One joint of our robot uses a standard hollow motor without its brake. Something must carry the encoder where the brake normally would.

Take the motor's rear face as zero. It has a Ø96 centring bore, usable 2.5 mm deep, and three M4 threads on Ø116 at 0°, 120° and 240°. The encoder's face must sit at 26 mm. The encoder has a Ø89.97 spigot, 2 mm long, and is held by three M4x25 screws through its 16 mm body, on Ø116 at 30°, 150° and 270°. Pockets in its case clear M4 heads at the other three angles.

A Ø79 shaft spins through the middle. The motor's Ø6.5 lead passes at 60°, 59.5 mm from the axis, with its socket already crimped on. Stay within Ø131, as ten M4 screw heads stand on the motor's rear face on Ø138. The load is only the encoder's weight, but it must sit true to the shaft. Quantity: 400 a year.

The job is concentricity, so this is a ring turned from thick 6061-T6 tube. A Ø95.97 spigot, 2 mm long, enters the motor with 0.03 mm of play. The Ø90 bore centres the encoder with the same play, and clears the spinning shaft by 5.5 mm all round. Play adds up over the two fits, so the spigot should be gauged.

The body is Ø128 and 26 mm long, and clears the screw heads round it by 1.5 mm. Three clearance holes run right through it for the spacer's own screws. Three blind M4 threads, 10.5 mm deep, lie between them for the encoder, which can then come off without freeing the spacer.

The lead can't be threaded through a hole with its socket on. A 7 mm slot, open to the rim, lets it be laid in sideways. The slot ends 56 mm from the axis, well outside the spigot, which stays a full ring.

The part in build123d (millimetres):

```python
"""Encoder spacer. Here z = 0 is the motor's front face; its rear face, the brief's zero, lies at z = 59."""

import math
from typing import NamedTuple
from build123d import *

LEAD_IN = 0.5
SLIP = 0.03
PITCH = {2: 0.4, 2.5: 0.45, 3: 0.5, 4: 0.7, 5: 0.8, 6: 1, 8: 1.25, 10: 1.5, 13.16: 1.337, 16: 1.5}
CLEAR = {2: 2.4, 2.5: 2.9, 3: 3.4, 4: 4.5, 5: 5.5, 6: 6.6, 8: 9, 12: 14}


class Plug(NamedTuple):
    """A keyed plug. Each kind has its own voltage, and goes into no other kind's socket."""
    name: str
    body: tuple
    nose: tuple
    noses: int = 1
    pitch: float = 0


class Gear(NamedTuple):
    """A hollow strain wave unit. It seats on z = 0 with its output up."""
    size: int
    flange: float
    flange_t: float
    flange_bolts: tuple  # circle, count, thread, length
    body: float
    depth: float
    out_z: float
    out_d: float
    out_bolts: tuple
    dowel: float
    bore: float
    shaft: float
    in_d: float
    in_z: float  # the input's end, behind the body
    in_bolts: tuple
    grams: tuple  # housing, output, input
    web: float  # the wall of the link that is bolted to the output
    tube: tuple  # outside and bore of the cable tube


class Motor(NamedTuple):
    """A hollow servo motor. It starts on the back of its reducer at z = 0 and runs to +z."""
    gear: Gear
    housing: float
    pilot: float
    front_t: float
    tie_bolts: tuple  # from the back, through end shield and housing into the reducer
    stator: float
    stack: float
    overhang: float  # end windings
    rotor: float
    bearing: tuple  # bore, outside, width
    hollow: float
    rear_bolts: tuple
    brake: tuple  # outside, length
    brake_bolts: tuple
    lead: tuple  # the sleeved phase leads: diameter, and how far from the axis
    plug: Plug


POWER_PLUG = Plug("Power", (9, 24, 16), (4.4, 4.4, 7), 4, 5.7)
GEAR_L = Gear(45, 195, 16, (180, 18, 6, 30), 160, 44, 32, 134, (100, 12, 8, 25), 6, 52, 62, 70, 8, (61, 6, 4, 10), (6800, 2000, 860), 12, (49, 45))
MOTOR_L = Motor(GEAR_L, 146, 96, 5, (138, 6, 4, 70), 130, 25, 6.5, 96, (80, 100, 10), 72, (138, 4, 4, 10), (128, 26), (116, 3, 4, 35), (6.5, 59.5), POWER_PLUG)
MOTOR_PILOT = 2
SHIELD_FLANGE = 3
SHIELD_LIP = 3
ENCODER_L = 16
ENCODER_TURN = 30
ENCODER_SCREW = 25
ENCODER_RING = 4
LEAD_TURN = 60
LEAD_PLAY = 0.5


def polar(r, turn):
    return r * math.cos(math.radians(turn)), r * math.sin(math.radians(turn))


def circle_of(d, count, *_, start=0, at=(0, 0)):
    """The places of a bolt circle."""
    return [(at[0] + x, at[1] + y) for x, y in (polar(d / 2, start + 360 * k / count) for k in range(count))]


def facing(way, at):
    """A plane through a point that looks along an axis. Its x is the piece's x, or its y if it looks along x."""
    z = {"X": (1, 0, 0), "Y": (0, 1, 0), "Z": (0, 0, 1)}[way[1]]
    return Plane(origin=at, x_dir=(0, 1, 0) if way[1] == "X" else (1, 0, 0), z_dir=Vector(z) * (1 if way[0] == "+" else -1))


def shape_of(points, plane=Plane.XY):
    """A face through (x, y) points; a third number rounds that corner."""
    face = Face(Wire.make_polygon([p[:2] for p in points]))
    for p in points:
        if len(p) > 2:
            face = face.fillet_2d(p[2], [min(face.vertices(), key=lambda v: math.dist((v.X, v.Y), p[:2]))])
    return plane * (face if face.normal_at().Z > 0 else -face)


def spun(points, plane=Plane.XY):
    """The solid that (radius, z) points sweep about the plane's z."""
    return plane * Solid.revolve(shape_of(points, Plane.XZ), 360, Axis.Z)


class Holes(NamedTuple):
    """Like holes in a face that the plane looks out of: drilled, tapped, reamed, milled, dished (its wall opens at 45 degrees), or a seat with a lead-in."""
    plane: Plane
    spots: list
    d: float
    depth: float
    kind: str = "drilled"
    through: bool = False
    above: float = 0  # metal over the plane that goes too
    run_out: float = 3  # pitches drilled under a blind thread

    @property
    def core(self):
        return self.d - 0.2 if self.kind == "reamed" else round((self.d - PITCH[self.d]) * 20) / 20

    @property
    def drilled_depth(self):
        more = self.run_out * PITCH[self.d] if self.kind == "tapped" else 1.5 if self.kind == "reamed" else 0
        return self.depth + (0 if self.through else more)

    def places(self, lift=0):
        return [self.plane.location * Pos(x, y, lift) for x, y in self.spots]


def make_holes(*patterns):
    """Cuts the patterns into the part that is being built."""
    for h in patterns:
        r = h.d / 2
        mouth = [(r + LEAD_IN, h.above), (r + LEAD_IN, 0), (r, -LEAD_IN)] if h.kind == "seat" else [(r + h.above * (h.kind == "dished"), h.above)]
        floor = [(h.core / 2, -h.depth), (h.core / 2, -h.drilled_depth)] if h.drilled_depth > h.depth else []
        if h.kind == "seat" and not h.above:
            mouth = mouth[1:]
        tool = spun([(0, h.above), *mouth, (r, -h.depth), *floor, (0, -h.drilled_depth)])
        add([place * tool for place in h.places()], mode=Mode.SUBTRACT)


class Turned(NamedTuple):
    """A round piece along z from start: (diameter, up to z) for each step outside and inside, then its holes."""
    start: float
    outside: list
    inside: list = []
    holes: dict = {}

    @property
    def end(self):
        return self.outside[-1][1]

    def sides(self):
        """The outer and the inner side as (radius, z) points, each standing edge broken by a lead-in."""
        loop = []
        for steps, way in ((self.outside, 1), (self.inside or [(0, self.end)], -1)):
            levels = [self.start] + [z for _, z in steps]
            loop += [(d / 2, z, way) for k, (d, _) in enumerate(steps) for z in levels[k:k + 2]][::way]
        sides = {1: [], -1: []}
        for a, b, c in zip(loop[-1:] + loop, loop, loop[1:] + loop[:1]):
            p, q = Vector(a[:2]) - Vector(b[:2]), Vector(c[:2]) - Vector(b[:2])
            step = abs(p.X + q.X)
            size = 0 if q.cross(p).Z <= 0 or not b[0] else step if step < 1.2 * LEAD_IN else round(min(LEAD_IN, 0.3 * p.length, 0.3 * q.length), 1)
            sides[b[2]] += [tuple(Vector(b[:2]) + v.normalized() * size)[:2] for v in (p, q)] if size >= 0.15 else [b[:2]]
        outer, inner = ([p for k, p in enumerate(side) if k == 0 or math.dist(p, side[k - 1]) > 1e-6] for side in sides.values())
        return outer, inner[::-1]


def turned(piece):
    outer, inner = piece.sides()
    with BuildPart() as part:
        revolve(shape_of(outer + inner[::-1], Plane.XZ), Axis.Z)
        make_holes(*piece.holes.values())
    return part.part


def top(z):
    return facing("+Z", (0, 0, z))


def clear_holes(plane, bolts, depth, start=0):
    return Holes(plane, circle_of(*bolts, start=start), CLEAR[bolts[2]], depth, through=True)


def tapped_holes(plane, bolts, depth, through=False, start=0):
    return Holes(plane, circle_of(*bolts, start=start), bolts[2], depth, "tapped", through)


class Levels(NamedTuple):
    stack: float
    stack_end: float
    bearing: float
    housing_end: float
    brake: float
    encoder: float
    shaft_end: float
    end: float


def levels(m):
    """Where the parts of a motor start, along its axis."""
    stack = m.front_t + 1.5 + m.overhang
    bearing = stack + m.stack + m.overhang + 1.5
    brake = bearing + m.bearing[2] + SHIELD_LIP
    end = brake + m.brake[1] + ENCODER_L
    return Levels(stack, stack + m.stack, bearing, brake - SHIELD_FLANGE, brake, brake + m.brake[1], end - 2 * ENCODER_RING, end)


def lip_bore(m):
    """The end shield's bore, which centres the brake."""
    return m.bearing[1] - 4


def hub_room(m):
    """The brake's bore, which centres the encoder."""
    return m.bearing[0] + 10


def brake_seat(m, inside):
    """The body of a brake, or of what stands for it: a spigot into the end shield, three screws of its own, and three threads for the encoder."""
    z = levels(m)
    return Turned(z.brake - MOTOR_PILOT, [(lip_bore(m) - SLIP, z.brake), (m.brake[0], z.encoder)], inside,
                  {"own screws": clear_holes(top(z.encoder), m.brake_bolts, m.brake[1]),
                   "encoder screws": tapped_holes(top(z.encoder), m.brake_bolts, ENCODER_SCREW - ENCODER_L + 1.5, start=ENCODER_TURN)})


def encoder_spacer():
    """It takes the brake's place on the motor that has none."""
    return brake_seat(MOTOR_L, [(hub_room(MOTOR_L), levels(MOTOR_L).encoder)])


m = MOTOR_L
piece = encoder_spacer()

with BuildPart() as part:
    add(turned(piece))
    with BuildSketch(top(piece.start)):
        with PolarLocations(m.lead[1] + m.housing / 4, 1, LEAD_TURN):
            SlotCenterToCenter(m.housing / 2, m.lead[0] + LEAD_PLAY)
    extrude(amount=piece.end - piece.start, mode=Mode.SUBTRACT)

result = part.part
```
